Two legs at one end of a cabinet are joined by this part, which fixes them to the cabinet's underside. Two per cabinet, 800 a year.

Datum: the midpoint between the legs.

- Legs: 25 mm square tube in mild steel, 1.5 mm wall, corners rounded to 3 mm, centred 165 mm to the front and rear.
- Cabinet floor: wooden board 19 mm thick, its underside 175 mm above the room floor; nothing may come through it.
- The board's edges are 32.5 mm to the side, 202 mm to the front and 223 mm to the rear. The part must stay within them.
- Each leg carries up to 750 N.
- A kick of 300 N, front to back, hits a leg 20 mm above the floor.
- At least 150 mm must stay clear underneath.
- Black, for indoor use.

The kick governs. With a 4 mm rail its lever is 151 mm, so 45,300 Nmm reaches the joint. I weld the legs to a flat bar of S235 steel, 395 x 60 x 4 mm, which keeps 171 mm clear underneath.

Four screws surround each leg, 46 mm apart along the rail and 36 mm across. The two on the pulling side take 45,300 / 46 = 985 N together. They sit 10.5 mm from the tube's face, so the bar there sees 985 x 10.5 / 160 = 65 MPa.

The same spacing leaves about 8 mm between the tube's rounded corner and each 10 mm countersink, which is room for the weld bead. The holes are 5.5 mm for 5 x 20 screws, which enter the board 16 mm and stay inside it.

Sawing, drilling and countersinking are all it needs before welding. Bar and legs are then powder coated as one frame.

The model, in OpenSCAD:

```openscad
// Leg rail, drawn upside down: the legs are welded to its top face, z = 0, which faces the floor in use.

$fn = 96;
eps = 0.01;

LEFT = -1;
RIGHT = 1;
HANDS = [LEFT, RIGHT];
LEG_SPAN = 330;
RAIL_L = 395;
RAIL_W = 60;
RAIL_T = 4;
RAIL_HOLE = 5.5;
RAIL_HEAD = 10;
RAIL_SCREWS_X = 36;  // four screws round each leg
RAIL_SCREWS_Y = 46;
RAIL_HOLES = [
    for (s = HANDS, i = [-1, 1], j = [-1, 1])
        [i * RAIL_SCREWS_X / 2, s * LEG_SPAN / 2 + j * RAIL_SCREWS_Y / 2]
];

// Through hole with a 90 degree countersink, its head flush with z = 0
module csk_hole() {
    rotate_extrude()
        polygon([
            [0, -RAIL_T - eps],
            [RAIL_HOLE / 2, -RAIL_T - eps],
            [RAIL_HOLE / 2, -(RAIL_HEAD - RAIL_HOLE) / 2],
            [RAIL_HEAD / 2 + eps, eps],
            [0, eps]
        ]);
}

module rail() {
    difference() {
        translate([-RAIL_W / 2, -RAIL_L / 2, -RAIL_T])
            cube([RAIL_W, RAIL_L, RAIL_T]);
        for (p = RAIL_HOLES)
            translate(p) csk_hole();
    }
}

rail();
```
